Three 12 V batteries slide forward into a bay under the rear sonar array, and their live tabs must meet no metal on the way. We need something to line the bay's roof.

Datum: floor under the axle's middle, y rearward, z up. The blocks are centred at x -71, 0 and 71, each 65 wide. Tab tops pass at z 178.5; tabs are 6.3 wide, 13 long, 22.5 either side of each block's middle. The array's bare lower edge lies at z 183: an eighteen-sided band, 155 from its centre at y 102 to each flat, open ahead of y 124.

Six M3 posts end at z 183, at x -71, 0, 71 and y 140, 208. Hold-down rails go under your part on the same screws. Nothing but sliding contact loads it. Indoor use, 40 a year.

The gap between tab tops and posts is 4.5 mm, so the part has to be a thin sheet that insulates and slides. I use 2 mm acetal, laser-cut flat. It leaves 2.5 mm over the tabs.

It is 224 mm wide, which covers the outermost block edges at 103.5 mm with room to spare. The front edge is straight at y 124, where the band ends.

The rear edge is an arc of 170 mm radius round the band's centre. At every tab's path it stands out at least 13 mm beyond the band, so a whole tab lies under plastic before it comes to the metal edge.

Six 3.4 mm holes take the rails' screws, so the liner needs no fastenings of its own. Its corners are rounded to 2 mm.

CAD program (CadQuery, mm):

```python
"""Battery liner. The origin lies on its underside at the band's centre, at y 102 and z 181 of the brief's datum; the part is turned half round, so y points forward here."""

import cadquery as cq

EDGE_R = 2  # free corners of blanks
CLEAR = {2: 2.4, 3: 3.4, 4: 4.5, 5: 5.5, 6: 6.6}
BATTERY_PITCH = 71
LINER_T, LINER_HALF, LINER_LEDGE = 2, 112, 15  # it lines the bay's roof, and stands out from the rear ring further than a tab is long
RAIL_Y, RAIL_HOLES = 174, 68  # a rail between each block's tabs holds it down, 2 over its lid
RING_R = 155
RING_END = -22
LINER_Y = 102

band = (
    cq.Workplane("XY")
    .box(2 * LINER_HALF, RING_R, LINER_T, centered=(True, False, False))
    .translate((0, RING_END - RING_R, 0))
)

liner = (
    cq.Workplane("XY")
    .circle(RING_R + LINER_LEDGE)
    .extrude(LINER_T)
    .intersect(band)
    .edges("|Z")
    .fillet(EDGE_R)
    .faces(">Z")
    .workplane(origin=(0, LINER_Y - RAIL_Y, 0))
    .rarray(BATTERY_PITCH, RAIL_HOLES, 3, 2)
    .hole(CLEAR[3])
)

result = liner
```
